- Right half of a suction pool cleaner's shell; the other half closes it permanently at x = 0.
- Datum: floor under the dome's axis; y toward the hose, z up.
- A soft ring grips a 154 mm rim, z 14 to 18; its notch, 15.4 mm wide and 63° from +x toward -y, takes a tab. A plate enters a 149 mm bore; two slots at y ±45, up to z 25 and 2.4 mm wide at the foot, clock it on ribs. Its catch, at y 0, bears at z 17, radius 75.6, under a hood that reaches z 37.1; close the gap above the hood.
- The filter steps in at 122, 69 and 56 mm diameter, with shoulders at z 37, 58 and 79. Hold it down.
- The hose tube's axis climbs 28° from z 40.5. Its 50 mm barrel locks by a 58° twist: one lug per half, radius 26.9, bearing 220.5 mm along. A soft lip seals at 101 mm.
- This half carries 90 cm³ of sealed air at y 134, z 200, and a crosswise steel slug, 20 × 44.5 mm, at y 194, z 77. Caps close both from the left.
- Loads: 60 N on the lug, 43 N on the catch.
- Chlorine, sun, 1.35 m depth. 50,000 a year.

The lug's track and the catch's pocket are undercuts for a core drawn along the tube or out of the dome. Drawn sideways, along x, both release. So this half is injection moulded in ASA, which stands sun, with walls of about 2.5 mm.

Both drums are whole on this half and cross the joint plane. Their chambers are cored from the left, and no cemented seam can leak into them. Four ribs centre the steel slug. A leaf-shaped fin, 3.4 mm at its root, and 2.8 mm struts carry the drums.

Along the joint a lip 1.1 mm thick stands out 2.5 mm. It locates the other half and gives the solvent cement a lap.

Inside, a ledge of 38 mm bore meets the soft lip. The lug bears on about 11 × 1.7 mm, so 60 N gives 3 MPa. Ribs just above the filter's lowest shoulder hold it down, and a 4 mm hole under the fin lets trapped air out.

The model, in CadQuery:

```python
"""Right body."""

import math
import cadquery as cq

WALL = 2.5
DRAFT = math.tan(math.radians(1))
LOW_DRAFT = math.tan(math.radians(0.6))
PLAY = 0.2
AXIS_Z, TILT = 40.5, 28
AXIS = cq.Vector(0, math.cos(math.radians(TILT)), math.sin(math.radians(TILT)))
UP = cq.Vector(1, 0, 0).cross(AXIS)
SIDE = cq.Plane((0, 0, AXIS_Z), AXIS, (1, 0, 0))  # (s, u) in the middle plane
LEVEL = cq.Plane((0, 0, AXIS_Z), (1, 0, 0), UP)  # (x, s) through the axis
DOME_R, RIM_Z, SKIRT_Z, SHOULDER_Z, CROWN_Z, SHOULDER_R = 77, 14, 16.5, 45.5, 50, 11
DOME_IN = DOME_R - WALL
BOSS_AT, BOSS_R, BOSS_Z = (60.5, 4), 15, 46
TAB_ANGLE, TAB_W, TAB_H, TAB_R = -63, 15, 3, 80.3
BROW_W, BROW_H, BROW_OUT = 18, 2.6, 2.2
LAP_T, LAP_H = 1.2, 2.5  # the step along the seam that locates the body's halves and takes the solvent cement
STAY_X, STAY_Y, STAY_T = 43, 24, 1.6  # ribs that hold the filter down
KEY_X = 55
KEY_Y = 45
VENT_AT, VENT_D = (56, 104.3), 4  # holes under the fin let the air out of the neck
NECK_Z, NECK_TOP, CREASE_R = 38, 118, 2
NECK_START, NECK_TURNS = (0, -68.5), [(28, 47), (100, 52), (56, 22)]
SCOOP_EDGE = ((-75, 59), 2, [(145, 18), (30, 64), (150, 10)])
SCOOP_BACK = [(17, -61), (39, -8)]
FIN_LINE = ((-74, 43), 74.5, [(87, -63), (208, -13), (107, 32), (60, 64)])
FIN_PLAN = ((0, -69.2), 0, [(22, 19), (61, 46), (110, 45.8), (3000, 1.75)])
FIN_T, FIN_REACH, FIN_EDGE_R, SHEET_DRAFT = 3.4, 56, 0.8, math.tan(math.radians(0.8))
UNDER_FIN, OVER_FIN = [(160, 185), (160, 10), (-70, 10)], [(100, 190), (-90, 190), (-90, 40)]
FLOAT_AT, FLOAT_R, FLOAT_HALF, FLOAT_BORE = (134.5, 199.5), 28.5, 25, 25.5
WEIGHT_AT, WEIGHT_R, WEIGHT_HALF, WEIGHT_BORE = (194, 77), 15, 25, 12.8
CAP_T = 2.5
CAP_LIP = 3
PARTING_W, PARTING_H = 0.7, 0.2  # the mould's line round the float
STUB_L = 2.5  # both drums are whole on the right half, with stubs of the fin and struts that the left half meets
BALLAST_D = 20
STRUT_S, STRUT_T = 202.5, 2.8
FLOAT_STRUT = [(0, 20), (24, 12), (19, 29), (17, 55), (14, 58), (0, 58)]
WEIGHT_STRUT = [(0, -20), (0, -62), (20.5, -62), (20.5, -45), (23.5, -12)]
STRAP_LINE, STRAP_HALF = ((144, -19), -29, [(200, -3), (62, -38)]), 14
WEB_OUTLINE, WEB_WINDOW = [(153, -25), (167, -37), (177, -54), (202, -55), (202, -25)], (188, -36, 19, 7)
GUSSET = [(18, 48), (35, 48), (35, 53), (23, 87), (18, 87)]
THROAT_S, THROAT_R, TAPER_S, TUBE_S, TUBE_R = 48, 22.5, 77, 100, 27.4
SOCKET_S, MOUTH_S, SOCKET_R = 204, 224.9, 28.7
SEAT_S, SEAT_BORE, TUBE_BORE = 101, 19, 25.2  # the ledge that the diaphragm's lip presses on
LOCK_S = 220.5
LOCK_L = 5
LOCK_R = 26.9
LOCK_HUMP = 0.8
LOCK_HEEL = -3
LOCK_NOSE = -20
LOCK_ENTRY = (1.4, 21.8)
UPPER_BORE = 22.85
FOOT_H = 18
UPSTAND_Z = 25
CLIP_W = 28
CLIP_ROOT_Z = 35
BARB_Z, BARB_H, BARB_R, BARB_SIDE_PLAY = 17, 5.5, 75.6, 2
WELL_X = 66.6
WELL_W = 32
WELL_WALL = 2.1
FILTER_STEP_Z = 37


def station(s):
    """The point of the tube's axis at station s."""
    return cq.Vector(0, 0, AXIS_Z) + AXIS * s


def along(solid):
    """A piece whose z axis becomes the tube's."""
    return solid.rotate((0, 0, 0), (1, 0, 0), TILT - 90).translate((0, 0, AXIS_Z))


def crosswise(solid, at, x=0):
    """A piece whose z axis comes to run along x through (y, z)."""
    return solid.rotate((0, 0, 0), (0, 1, 0), 90).translate((x, *at))


def rounded(corners, rounds=()):
    """A polygon as a sketch; rounds: (corner, radius)."""
    section = cq.Sketch().polygon([*corners, corners[0]])
    for corner, radius in rounds:
        nearest = cq.selectors.NearestToPointSelector((*corners[corner], 0))
        section = section.reset().vertices(nearest).fillet(radius)
    return section.reset()


def turned(profile, rounds=()):
    """A solid of revolution about z from its corners (r, z); rounds: (corner, radius)."""
    return cq.Workplane("XZ").placeSketch(rounded(profile, rounds)).revolve(360, (0, 0, 0), (0, 1, 0))


def prism(plane, corners, amount, both=False):
    """A polygon on a plane, extruded along the plane's normal."""
    return cq.Workplane(plane).polyline(corners).close().extrude(amount, both=both)


def blade(plane, corners, root):
    """A plate with that outline, which thins from its root along the plane's x for draft."""
    reach = max(x for x, _ in corners) + 1
    tip = root / 2 - reach * LOW_DRAFT
    across = cq.Plane(plane.origin, plane.xDir, -plane.yDir)
    wedge = prism(across, [(0, -root / 2), (reach, -tip), (reach, tip), (0, root / 2)], 200, True)
    return prism(plane, corners, root, True).intersect(wedge)


def arcs(start, heading, turns, left=0):
    """The points of a curve of tangent arcs, moved by left to its left: its start, then the middle and end of each arc."""
    a = math.radians(heading)
    x, y = start[0] - left * math.sin(a), start[1] + left * math.cos(a)
    spots = [(x, y)]
    for radius, angle in turns:
        r = math.copysign(radius, angle) - left
        x, y = x - r * math.sin(a), y + r * math.cos(a)
        b = a + math.radians(angle)
        spots += [(x + r * math.sin(t), y - r * math.cos(t)) for t in ((a + b) / 2, b)]
        (x, y), a = spots[-1], b
    return spots


def closed(plane, curve, corners=(), left=0):
    """The outline on a plane that a curve bounds when it is closed from its end through corners."""
    start, *spots = arcs(*curve, left)
    line = cq.Workplane(plane).moveTo(*start)
    for middle, end in zip(spots[::2], spots[1::2]):
        line = line.threePointArc(middle, end)
    for corner in corners:
        line = line.lineTo(*corner)
    return line.close()


def drafted(plane, curve, corners, left, reach, lean, ruled=False):
    """What a closed curve bounds, reaching out from a plane while the curve moves by lean to its left."""
    far = cq.Plane(plane.origin + plane.zDir * reach, plane.xDir, plane.zDir)
    ends = [closed(plane, curve, corners, left).val(), closed(far, curve, corners, left + lean).val()]
    return cq.Workplane(obj=cq.Solid.makeLoft(ends, ruled))


def band(plane, curve, thick, reach, under, over):
    """A curved sheet, thick to the right of a curve, that thins on both faces as it reaches out from the plane. under, over: corners clear of it on its right and left."""
    lean = reach * SHEET_DRAFT
    return drafted(plane, curve, under, 0, reach, -lean).intersect(drafted(plane, curve, over, -thick, reach, lean))


def right_side():
    return cq.Workplane("XY", origin=(0, -200, -200)).box(200, 600, 600, centered=False)


def right_half(solid):
    return solid.intersect(right_side())


def both_sides(half):
    return half.union(half.mirror("YZ"))


def meeting_edges(solid, *parts):
    """The edges of a solid that none of its parts had."""
    old = cq.Compound.makeCompound([e for part in parts for e in part.edges().vals()])
    return [e for e in solid.edges().vals() if cq.Vertex.makeVertex(*e.positionAt(0.5).toTuple()).distance(old) > 0.01]


def neck_plan():
    """Half of the neck's plan, closed by the arc that brings it back to the middle plane."""
    headings = [math.radians(sum(a for _, a in NECK_TURNS[:k])) for k in range(len(NECK_TURNS) + 1)]
    width = sum(r * (math.sin(b) - math.sin(a)) for (r, _), a, b in zip(NECK_TURNS, headings, headings[1:]))
    return NECK_START, 0, [*NECK_TURNS, (width / math.sin(headings[-1]), 180 - math.degrees(headings[-1]))]


def neck(wall):
    """The right half of the egg-shaped neck with its scoop, wall inside its skin."""
    (x0, y0), (x1, y1) = SCOOP_BACK
    out = (cq.Vector(y1 - y0, x0 - x1, 0).normalized() + cq.Vector(0, 0, DRAFT)).normalized()
    back = cq.Plane(cq.Vector(x0, y0, SCOOP_EDGE[0][1]) - out * wall, (x1 - x0, y1 - y0, 0), out)
    side = cq.Plane.named("YZ", (FIN_REACH, 0, 0))
    scoop = drafted(side, SCOOP_EDGE, [(-80, 125)], -wall - 1, -FIN_REACH, FIN_REACH * math.tan(math.radians(3)))
    scoop = scoop.intersect(cq.Workplane(back).rect(400, 400).extrude(200))
    height = NECK_TOP - NECK_Z
    egg = drafted(cq.Plane.named("XY", (0, 0, NECK_Z)), neck_plan(), (), wall, height, height * LOW_DRAFT, ruled=True)
    body = egg.cut(scoop)
    if not wall:
        brim = [
            e for e in meeting_edges(body, egg, scoop)
            if (e.positionAt(0.5) - back.origin).dot(out) > 1 and e.positionAt(0.5).z < NECK_TOP - 1
        ]
        body = body.newObject(brim).fillet(CREASE_R)
    return body.intersect(drafted(cq.Plane.named("YZ"), FIN_LINE, UNDER_FIN, -(wall or 1), FIN_REACH, -FIN_REACH * SHEET_DRAFT))


def boss(wall):
    """The flat-topped swelling in the dome's shoulder, over the base plate's clip."""
    r, top = BOSS_R - wall, BOSS_Z - wall
    swelling = turned([(0, 0), (r, 0), (r - 0.6, top - 30), (0, top - 30)], rounds=[(2, 4 - wall)])
    return swelling.rotate((0, 0, 0), (0, 1, 0), 1).translate((*BOSS_AT, 30))


def fin():
    """The right half of the leaf."""
    sheet = band(cq.Plane.named("YZ"), FIN_LINE, FIN_T, FIN_REACH, UNDER_FIN, OVER_FIN)
    plan = closed("XY", FIN_PLAN, [(0, FLOAT_AT[0])]).extrude(FLOAT_AT[1])
    leaf = sheet.intersect(plan)
    over = closed("YZ", FIN_LINE, OVER_FIN, -FIN_T / 2).extrude(FIN_REACH).val()
    rim = []
    for edge in meeting_edges(leaf, sheet, plan):
        middle = edge.positionAt(0.5)
        if middle.x > 1 and middle.z < FLOAT_AT[1] - FLOAT_R and over.isInside(middle):
            rim.append(edge)
    return leaf.newObject(rim).fillet(FIN_EDGE_R)


def drum(r, half, edge, line=False):
    """A drum with draft from its middle; its left end is short by the cap. line: the mould's parting shows round it."""
    end = r - half * LOW_DRAFT
    middle = [(r, -PARTING_W / 2), (r + PARTING_H, 0), (r, PARTING_W / 2)] if line else [(r, 0)]
    return turned([(0, CAP_T - half), (end, CAP_T - half), *middle, (end, half), (0, half)], rounds=[(-2, edge)])


def drum_zone(at, r, half):
    """What lies left of the middle plane and still belongs to the right half: a drum with its stubs."""
    return crosswise(turned([(0, -half), (r + STUB_L - half * DRAFT, -half), (r + STUB_L, 0), (0, 0)]), at)


def drum_room(bore, half):
    floor = half - WALL
    return turned([(0, -half), (bore + CAP_T * LOW_DRAFT, -half), (bore - 2 * floor * LOW_DRAFT, floor), (0, floor)], rounds=[(2, 0.6)])


def float_room():
    return crosswise(drum_room(FLOAT_BORE, FLOAT_HALF), FLOAT_AT)


def weight_room():
    """The weight drum's bore, with four ribs that centre the ballast"""
    floor, mouth = WEIGHT_HALF - WALL, CAP_T + CAP_LIP + 0.5 - WEIGHT_HALF
    height = floor + 0.5 - mouth
    thinner = 2 * height * math.tan(math.radians(0.55))
    rib = (
        cq.Workplane("XY", origin=(BALLAST_D / 2 + 2.05, 0, mouth))
        .rect(4 - thinner, 2.2 - thinner)
        .workplane(offset=height)
        .rect(4, 2.2)
        .loft(ruled=True)
    )
    room = drum_room(WEIGHT_BORE, WEIGHT_HALF)
    for angle in (45, 135, 225, 315):
        room = room.cut(rib.rotate((0, 0, 0), (0, 0, 1), angle))
    return crosswise(room, WEIGHT_AT)


def barb_pocket():
    """The blind pocket in the dome's skirt that the right clip of the base plate snaps into"""
    low, high, half = BARB_Z - 0.05, BARB_Z + BARB_H - 1.5, CLIP_W / 2 + BARB_SIDE_PLAY
    pocket = prism("YZ", [(-half, low), (half, low), (half, high), (-half, high)], DOME_R)
    return pocket.intersect(cq.Workplane("XY").circle(BARB_R + 0.3).extrude(CROWN_Z))


def vent():
    """The right air hole, through the neck's wall at its highest"""
    return crosswise(turned([(0, 0), (VENT_D / 2 + 0.2, 0), (VENT_D / 2 - 0.2, 22), (0, 22)]), VENT_AT, 15)


def notch():
    """The notch in the foot ring for the right tab of the dome's rim."""
    length, wider = TAB_R - DOME_IN, 2 * FOOT_H * DRAFT
    gap = (
        cq.Workplane("XY", origin=((DOME_IN + TAB_R) / 2, 0, RIM_Z + 0.3))
        .rect(length, TAB_W)
        .workplane(offset=FOOT_H)
        .rect(length + wider, TAB_W + wider)
        .loft(ruled=True)
    )
    return gap.rotate((0, 0, 0), (0, 0, 1), TAB_ANGLE)


def tab():
    """The right tab; its inner side runs out along x, the way the mould opens."""
    turn = cq.Location((0, 0, 0), (0, 0, 1), TAB_ANGLE)
    x, y, _ = (turn * cq.Location((DOME_R, -TAB_W / 2, 0))).toTuple()[0]
    lug = cq.Workplane("YZ", origin=(x - 3, y, RIM_Z + 0.5)).rect(TAB_W, TAB_H, centered=False).extrude(TAB_W + 5, taper=1)
    return lug.intersect(notch())


def body_skin():
    """The outside of the body as one solid."""
    across = cq.Plane(station(STRUT_S), (1, 0, 0), -AXIS)
    dome = right_half(turned([(0, RIM_Z - 0.1), (DOME_IN - 1, RIM_Z - 0.1), (DOME_R - 0.05, RIM_Z + 0.15), (DOME_R, SKIRT_Z), (DOME_R - 0.5, SHOULDER_Z), (0, CROWN_Z)], rounds=[(4, SHOULDER_R)]))
    egg = neck(0)
    half = dome.union(egg)
    crease = [e for e in meeting_edges(half, dome, egg) if e.positionAt(0.5).x > 1 and e.positionAt(0.5).z > SHOULDER_Z - 1]
    half = half.newObject(crease).fillet(CREASE_R)
    brow = cq.Workplane("XY", origin=(DOME_R - 2, 0, FOOT_H + PLAY)).ellipse(2 + BROW_OUT, BROW_W / 2 + 2).extrude(BROW_H)
    tube = right_half(along(turned([(0, THROAT_S), (THROAT_R, THROAT_S), (THROAT_R, TAPER_S), (TUBE_R, TUBE_S), (SOCKET_R - 0.8, SOCKET_S - 1), (SOCKET_R, SOCKET_S - 0.4), (SOCKET_R, MOUTH_S - 0.2), (TUBE_BORE, MOUTH_S + 0.05), (0, MOUTH_S + 0.05)], rounds=[(2, 30), (3, 40)])))
    strap = band(SIDE, STRAP_LINE, WALL, STRAP_HALF, [(130, -65), (125, -30)], [(190, -62), (190, -10), (145, -10)])
    window = cq.Workplane(SIDE).pushPoints([WEB_WINDOW[:2]]).slot2D(*WEB_WINDOW[2:]).extrude(WALL / 2)
    web = prism(SIDE, WEB_OUTLINE, WALL / 2).cut(window)
    half = (
        half.union(boss(0))
        .union(tab())
        .union(brow)
        .union(tube)
        .union(blade(LEVEL, GUSSET, STRUT_T))
        .union(fin())
        .union(blade(across, FLOAT_STRUT, STRUT_T))
        .union(blade(across, WEIGHT_STRUT, STRUT_T))
        .union(strap)
        .union(web)
    )
    return (
        both_sides(half)
        .union(crosswise(drum(FLOAT_R, FLOAT_HALF, 3, line=True), FLOAT_AT))
        .union(crosswise(drum(WEIGHT_R, WEIGHT_HALF, 1.5), WEIGHT_AT))
    )


def dome_room():
    """The room in dome and neck, open below"""
    half = right_half(turned([(0, 0), (DOME_IN + 0.6, 0), (DOME_IN + 0.6, RIM_Z), (DOME_IN, RIM_Z + 0.8), (DOME_IN - 0.5, SHOULDER_Z - WALL), (0, CROWN_Z - WALL)], rounds=[(4, SHOULDER_R - WALL)]))
    half = half.union(boss(WALL)).union(barb_pocket()).union(neck(WALL)).union(vent())
    eave = cq.Plane((DOME_R, 0, CLIP_ROOT_Z + WELL_WALL + 2 * PLAY + STAY_T / 2), (-1, 0, 0), (0, 0, 1))  # shuts the gap over the clip's hood
    half = half.cut(blade(eave, [(0, -WELL_W / 2 - 2), (DOME_R - WELL_X - 1, -WELL_W / 2), (DOME_R - WELL_X - 1, WELL_W / 2), (0, WELL_W / 2 + 2)], STAY_T + 0.1))
    for y in (KEY_Y, -KEY_Y):
        wall = cq.Plane((DOME_R, y, RIM_Z + 1), (-1, 0, 0), (0, 1, 0))
        half = half.cut(blade(wall, [(0, -0.3), (DOME_R - KEY_X, 0), (DOME_R - KEY_X, UPSTAND_Z - RIM_Z), (0, UPSTAND_Z - RIM_Z + 3)], STAY_T + 0.5))
    for y in (STAY_Y, -STAY_Y):
        wall = cq.Plane((DOME_R, y, FILTER_STEP_Z + 2 * PLAY), (-1, 0, 0), (0, 1, 0))
        half = half.cut(blade(wall, [(0, -0.5), (DOME_R - STAY_X, 0), (DOME_R - STAY_X + 3, CROWN_Z - FILTER_STEP_Z), (0, CROWN_Z - FILTER_STEP_Z)], STAY_T + 0.5))
    return both_sides(half)


def bayonet(outline, r):
    """An outline (y, s) standing out to r on both sides of the tube; z is the station."""
    lug = prism(cq.Plane.named("YZ", (10, 0, 0)), outline, r)
    ring = turned([(UPPER_BORE + 1, SOCKET_S), (r, SOCKET_S), (r, MOUTH_S + 2), (UPPER_BORE + 1, MOUTH_S + 2)])
    return lug.union(lug.rotate((0, 0, 0), (0, 0, 1), 180)).intersect(ring)


def lock_tracks():
    """The L-shaped tracks in the socket for the barrel's lugs, clear of the seam."""
    low, top, hump, end, (near, far) = LOCK_S - LOCK_L - LOCK_HUMP - 0.3, LOCK_S + 0.02, LOCK_S - LOCK_HUMP, LOCK_NOSE - 0.3, LOCK_ENTRY
    return bayonet([(end, low), (far, low), (far, MOUTH_S + 1), (near, MOUTH_S + 1), (near, hump + 0.8), (near - 1.8, hump), (LOCK_HEEL + 0.3, hump), (LOCK_HEEL + 0.3 - LOCK_HUMP, top), (end, top)], LOCK_R + PLAY)


def tube_bore():
    """The corners (r, s) of the lower tube's bore, from the throat to the socket."""
    return [(THROAT_R - WALL - 0.4, THROAT_S - 4), (THROAT_R - WALL, TAPER_S), (TUBE_R - WALL - 0.2, TUBE_S - 0.5), (TUBE_BORE, SEAT_S + 1), (TUBE_BORE, MOUTH_S - 1.2)]


def tube_room():
    """The bore with the ledge for the diaphragm's lip and the bayonet's tracks"""
    mouth = TUBE_BORE + 0.6
    bore = turned([(0, THROAT_S - 4), *tube_bore(), (mouth, MOUTH_S), (mouth, MOUTH_S + 1), (0, MOUTH_S + 1)])
    ledge = turned([(SEAT_BORE, SEAT_S - WALL + 0.5), (TUBE_R, SEAT_S - WALL), (TUBE_R, SEAT_S + 0.2), (SEAT_BORE, SEAT_S - 0.1)])
    return along(bore.cut(ledge).union(lock_tracks()))


def seam_rooms(depth):
    """The rooms of dome, neck and tube as the middle plane cuts them, grown by depth into the wall and as thick as the lap is high."""
    wall, lean = WALL - depth, (NECK_TOP - NECK_Z) * LOW_DRAFT
    spots = arcs(*neck_plan(), wall)
    tail, front = spots[0][1], spots[-1][1]
    skirt, shoulder, shoulder_z = DOME_R - wall, DOME_R - 0.5 - wall, SHOULDER_Z - wall
    bore = [(s, side * (r + depth)) for side in (-1, 1) for r, s in tube_bore()[::-side]]
    dome = rounded(
        [(-skirt, RIM_Z), (skirt, RIM_Z), (shoulder, shoulder_z), (0, CROWN_Z - wall), (-shoulder, shoulder_z)],
        rounds=[(2, SHOULDER_R - wall), (4, SHOULDER_R - wall)],
    )
    return (
        prism("YZ", [(tail, NECK_Z), (front, NECK_Z), (front - lean, NECK_TOP), (tail + lean, NECK_TOP)], -LAP_H)
        .intersect(closed("YZ", FIN_LINE, UNDER_FIN, -wall).extrude(-LAP_H))
        .union(cq.Workplane("YZ").placeSketch(dome).extrude(-LAP_H))
        .union(prism(SIDE, bore, -LAP_H))
    )


def lap():
    """An unbroken lip on the inner half of the wall, from the dome's rim to the socket's mouth, which stands out from the right half into the left."""
    above_rim = cq.Workplane("XY", origin=(0, 0, RIM_Z + 2)).rect(600, 600).extrude(400)
    below_mouth = cq.Workplane(cq.Plane(station(MOUTH_S - 2), (1, 0, 0), -AXIS)).rect(600, 600).extrude(500)
    return seam_rooms(LAP_T).cut(seam_rooms(0.1)).intersect(above_rim).intersect(below_mouth)


def whole_body():
    """Dome, neck, fin, drums and lower tube. One moulding would need a slanted slide, so it is parted along its middle line and cemented"""
    return body_skin().cut(dome_room()).cut(tube_room()).cut(float_room()).cut(weight_room())


def right_zone():
    return (
        right_side()
        .union(drum_zone(FLOAT_AT, FLOAT_R, FLOAT_HALF))
        .union(drum_zone(WEIGHT_AT, WEIGHT_R, WEIGHT_HALF))
    )


result = whole_body().intersect(right_zone()).union(lap())
```
